- Closes the underside of a robot's bridge in front of a carriage, so that nothing reaches the drive from below.
- Datum: the bridge's underside, and the rear face of its front cover.
- Two posts, inner faces 664 apart. M4 threads in each face, 19 behind the cover, at heights 34 and 50. It must go in between the posts after they are fixed.
- Carriage plate: its front face runs 34 behind the cover. It is 8 thick, and behind it the edge of the bridge's rear cover lies 43.5 behind the front cover.
- A bar on the carriage passes 3 below the bridge's underside.
- Buffers strike the posts from height 93 up.
- Load: its own weight over the whole span.
- Indoors, in plain view. 300 a year.

The span decides the shape. A flat strip of 1.5 mm steel, 32 mm wide, would sag about 1 mm over 662 mm with its ends held stiffly, and about 5 mm with them free to turn, when it would rub on the bar that passes 3 mm below. A 16 mm lip folded up along the front cuts that to about 0.05 mm, or 0.07 with a strip brush of 0.2 kg on the floor. So it is DC01, laser-cut, folded and powder coated.

The floor runs from 0.5 behind the cover to 32.5, which leaves 1.5 mm to the carriage plate. But wherever the carriage isn't, a slot of 11 mm stays open between the floor and the rear cover. A finger goes through it, into the plate's way and up to the belt 50 mm above, and no fixed edge can close it, since the plate needs its 8 mm and some play. So a bought strip brush lies on top of the floor. Its aluminium back is 20 wide, 5 high and 655 long, and ends 29 behind the cover, 1 mm short of the heads of the plate's screws. Its bristles are 16 long, so they reach 1.5 past the rear cover's edge, and give way to the plate. Five M3x6 button screws with thread locker hold it from below, through 4 mm holes in the floor. Their heads are 1.65 high, which leaves 1.3 to the bar, or 0.7 if the sill hangs as low as the holes in its tabs allow. They are tightened only when the sill is fixed and the brush's back is set 1 mm short of the heads of the plate's screws, since the play in the holes of floor and tabs, 0.5 and 0.6, could otherwise use up that 1 mm. Bristles also give way to a push, so even with the brush a finger can reach the drive, and the sill alone can't meet the need. Hands must still stay out from under the bridge while the drives have power, and the robot needs a guard that sees to this, with a switch that cuts their power when it is opened. The robot doesn't have this guard yet, and it lies outside this brief, so the need stays unmet: the lead engineer must choose the guard before the robot is put to use. The model below is the sheet alone, with the holes for the brush.

Tabs 58 mm high at each end reach both screws and stay well below the buffers. Over the tabs it measures 662.4, so it slips in between fixed posts, and a 0.8 mm washer at each screw fills the gap. The holes are 5.2 for M4, to take up the bends' scatter. The corners are relieved, so lip and tabs fold without meeting.

The part in OpenSCAD (millimetres):

```openscad
// Bridge sill. x is from the middle between the posts, z from the bridge's underside; y runs rearward, and the front cover's rear face is at y = 460.

$fn = 96;
eps = 0.01;

// in folded sheet, to take up the bends' scatter
SHEET_CLEARANCE_M3 = 4;
SHEET_CLEARANCE_M4 = 5.2;
WASHER_T = 0.8;
SHEET = 1.5;
COVER_PLAY = 0.5;
POST_W = 38;
POST_D = 70;
POST_X = 351;
POST_Y = 495;
BRIDGE_FRONT = POST_Y - POST_D / 2 - SHEET;
BRIDGE_SLOT_FRONT = 492.5;
SILL_LIP = 16;
SILL_TAB = 58;
SILL_SCREWS = [[479, 34], [479, 50]];  // y, and height over the bridge's underside
BRUSH_SCREWS_X = [-300, -150, 0, 150, 300];  // M3, from below into the back of the strip brush
BRUSH_SCREW_Y = 474;

SILL_HALF = POST_X - POST_W / 2 - WASHER_T;  // it goes in free between the posts, and washers fill the gaps
SILL_FRONT = BRIDGE_FRONT + SHEET + COVER_PLAY;
SILL_DEPTH = BRIDGE_SLOT_FRONT - SILL_FRONT;

function arc(centre, r, from, to, n = $fn / 4) =
    [for (i = [0:n]) let (a = from + (to - from) * i / n) centre + r * [cos(a), sin(a)]];

// The section of a sheet bent up at the origin, with its floor along +x.
module folded(width, height, t = SHEET) {
    centre = [2 * t, 2 * t];
    polygon(concat(
        [[width, 0]],
        arc(centre, 2 * t, 270, 180),
        [[0, height], [t, height]],
        arc(centre, t, 180, 270),
        [[width, t]]
    ));
}

module sill_holes() {
    for (side = [-1, 1], p = SILL_SCREWS)
        translate([side * (SILL_HALF - SHEET / 2), p[0], p[1]])
            rotate([0, 90, 0])
                cylinder(d = SHEET_CLEARANCE_M4, h = SHEET + 2 * eps, center = true);
}

// the brush closes the slot that the carriage plate runs in
module brush_holes() {
    for (x = BRUSH_SCREWS_X)
        translate([x, BRUSH_SCREW_Y, -eps])
            cylinder(d = SHEET_CLEARANCE_M3, h = SHEET + 2 * eps);
}

// shuts the bridge's underside in front of the carriage
module bridge_sill() {
    relief = 3 * SHEET;
    difference() {
        union() {
            // floor and front lip
            translate([-(SILL_HALF - relief), SILL_FRONT, 0])
                rotate([90, 0, 90])
                    linear_extrude(height = 2 * (SILL_HALF - relief))
                        folded(SILL_DEPTH, SILL_LIP);
            // floor and end tabs
            translate([0, BRIDGE_SLOT_FRONT, 0])
                rotate([90, 0, 0])
                    linear_extrude(height = SILL_DEPTH - relief)
                        for (turn = [0, 1])
                            mirror([turn, 0])
                                translate([-SILL_HALF, 0])
                                    folded(SILL_HALF + eps, SILL_TAB);
        }
        sill_holes();
        brush_holes();
    }
}

bridge_sill();
```
